Here is a small part with a big load: the removable lid of a cable terminal, carrying the screw that clamps the cable. Six are used in each meter socket, 360,000 a year.

The terminal is an aluminium channel, 38 mm long; only the two neutral terminals share one channel, 92 mm long, with a lid flush with each end. Near its top, a groove runs along each wall. The opening between the lips is 21.6 wide and the grooves are 25.6 over all. The lips' undersides slope upward, by 0.7 mm over 2 mm, from their inner edges outward. The grooves are about 4.4 high at the lips.

An M16 x 2 screw goes down through the lid and is tightened to 28 N m, which pushes the lid up against the lips with 8.8 kN. The terminal's walls must not spread under it. An electrician slides the lid in and out by hand, outdoors and often in gloves.

The lid slides, so its section is constant: a length of 6061-T6 extrusion, sawn to the terminal's 38 mm, drilled, tapped and tinned.

Each side has a tongue, 4 mm high at its root and 4.7 at its tip, which matches the slope under the lips. Pushed up by the screw, the tongues hook over the lips and draw the walls together. Flat tongues would leave the walls free to spread.

The two roots shear over 2 x 38 x 4 = 304 mm², so 8.8 kN gives 29 MPa. The lips overlap the tongues by 1.7 mm a side, which bear 68 MPa.

The section is 21 mm wide at the neck and 25 over the tongues, for 0.3 play on each side, so it slides freely. It is 16 high, giving the M16 screw a thread one diameter long, with 2.5 mm of metal at its sides.

The model, in OpenSCAD:

```openscad
// Lug cap.

$fn = 96;

LUG_L = 38;
CAP_T = 16;
CAP_NECK = 21;
CAP_TONGUE = 25;
TONGUE_T = 4;
HOOK = 0.7;
SET_D = 16;

eps = 0.01;

module both_sides() {
    children();
    mirror([1, 0]) children();
}

// The tongues hook up under the lug's lips, so the screw can't spread its walls.
module cap_section() {
    neck = CAP_NECK / 2;
    tongue = CAP_TONGUE / 2;
    both_sides()
        polygon([
            [-eps, 0],
            [tongue, 0],
            [tongue, TONGUE_T + HOOK],
            [neck, TONGUE_T],
            [neck, CAP_T],
            [-eps, CAP_T]
        ]);
}

difference() {
    rotate([90, 0, 0])
        linear_extrude(LUG_L, center = true)
            cap_section();
    translate([0, 0, -eps])
        cylinder(d = SET_D, h = CAP_T + 2 * eps);
}
```
